- Holds the foot of a camera mast that lifts out for washing days.
- Datum: mast's axis at the base's top; x toward the outer wall, y across, z up.
- Mast: aluminium tube 15 (x) by 25 (y) mm, wall 2 mm, lower end at z = 24. A 3 mm lead leaves it downward and must go out toward +x, under that wall, below z = 18.
- Walls: faces at x = ±13.5. The +x wall comes down from above afterwards, with an M3 screw head, 5.7 mm wide and 1.7 high, that ends at y = 15.1, z = 38.6.
- Base: M4 threaded sleeves, 5.5 mm thick and 2 mm proud, at y = -22.5 and 29; screws from above.
- Clamping: a key reaches in from +y at z = 40 and 54.
- Load: 0.12 N m from the overhanging arm, toward -x.
- One a year.

A deep pocket carries the arm's moment better than a flange under the tube would, and the lead has to turn a corner inside. Both point to a printed ABS block, built upright.

The block is 26.5 mm thick, 0.25 mm clear of each wall, and 60 mm high. The tube stands 36 mm deep in a pocket with 0.25 mm play, on a ledge at 24 mm. Two M4 set screws push it against the far side. Their side is 10.25 mm thick, enough for 8 mm brass inserts, since a thread in plastic would wear each time the mast is removed.

Below the ledge, a 10 mm square shaft takes the lead down to an arch on the +x side. The arch ends in a near point at 18 mm, so it prints without support.

A groove 2 mm deep, open at the top, lets the wall's screw head slide down. Two ears, 6 mm thick, have recesses that drop over the sleeves and place the socket.

The model, in CadQuery:

```python
"""Post socket."""

import cadquery as cq

PLY = 4
FOOT = 8
DECK = FOOT + PLY  # top of the base
WALL_X = 154  # far face of the -x wall, from the product's middle
TOWER_X = WALL_X + 35  # far face of the +x wall
EAR_H, PILOT_D, PILOT_DEEP = 6, 5.8, 2.4  # the ears drop over the base's threaded sleeves
LEAD_IN = 0.4
TUBE_W = 25
TUBE_H = 15
POST_Z = 36
SOCKET_Y = (-16.5, 23)
SOCKET_H = 60
SOCKET_PLAY = 0.25
SOCKET_EAR = 12
POST_SCREWS = (16, 30)
SOCKET_SCREWS = (SOCKET_Y[0] - SOCKET_EAR / 2, SOCKET_Y[1] + SOCKET_EAR / 2)
BOARD_Y = -51
BOARD_Z = 43
BOARD_HOLES = [(14, 2.5), (66.1, 7.6), (66.1, 35.5), (96.5, 2.5)]  # of the Arduino Mega on the +x wall; the second takes the screw that needs a groove
LOW = (True, True, False)
CLEAR = {3: 3.4, 4: 4.5}  # clearance holes


def block(x0, x1, y0, y1, z0, z1):
    """A box between two x, two y and two z."""
    return cq.Workplane(origin=(x0, y0, z0)).box(x1 - x0, y1 - y0, z1 - z0, centered=False)


def piloted(high):
    """The room for an M4 screw from z = 0 up, with a seat and a lead-in for its threaded sleeve."""
    r = PILOT_D / 2
    outline = [(0, 0), (r + LEAD_IN, 0), (r, LEAD_IN), (r, PILOT_DEEP), (CLEAR[4] / 2, PILOT_DEEP + 0.6), (CLEAR[4] / 2, high), (0, high)]
    return cq.Workplane("XZ").polyline(outline).close().revolve(360, (0, 0, 0), (0, 1, 0))


half = (TOWER_X - WALL_X) / 2 - PLY - SOCKET_PLAY
socket = (
    cq.Workplane(origin=(0, sum(SOCKET_Y) / 2, 0))
    .box(2 * half, SOCKET_Y[1] - SOCKET_Y[0], SOCKET_H, centered=LOW)
    .edges("|Z")
    .fillet(2)
)
socket = socket.union(block(-SOCKET_EAR / 2 - 1, SOCKET_EAR / 2 + 1, SOCKET_Y[0] - SOCKET_EAR, SOCKET_Y[1] + SOCKET_EAR, 0, EAR_H))

pocket_x, pocket_y = TUBE_H + 2 * SOCKET_PLAY, TUBE_W + 2 * SOCKET_PLAY
socket = socket.cut(cq.Workplane(origin=(0, 0, POST_Z - DECK)).box(pocket_x, pocket_y, SOCKET_H, centered=LOW))
socket = (
    socket.faces(">Z")
    .edges(cq.selectors.BoxSelector((-pocket_x / 2 - 0.1, -pocket_y / 2 - 0.1, SOCKET_H - 0.1), (pocket_x / 2 + 0.1, pocket_y / 2 + 0.1, SOCKET_H + 0.1)))
    .chamfer(1)
)
socket = socket.cut(block(-5, 5, -5, 5, 0, POST_Z - DECK))

# the camera's cable leaves by this arch
arch = cq.Workplane("YZ").polyline([(-5, 0), (5, 0), (5, 13), (1, 18), (-1, 18), (-5, 13)]).close().extrude(half)
socket = socket.cut(arch)

# groove for the head of a board screw
groove = cq.Workplane(origin=(half, BOARD_Y + BOARD_HOLES[1][0], BOARD_Z - DECK)).box(4, 7, SOCKET_H, centered=LOW)
socket = socket.cut(groove)

for y in SOCKET_SCREWS:
    socket = socket.cut(piloted(EAR_H).translate((0, y, 0)))

post_holes = (
    cq.Workplane("XZ", origin=(0, SOCKET_Y[1], POST_Z - DECK))
    .pushPoints([(0, z) for z in POST_SCREWS])
    .circle(2.5)
    .extrude(SOCKET_Y[1])
)
socket = socket.cut(post_holes)

result = socket
```
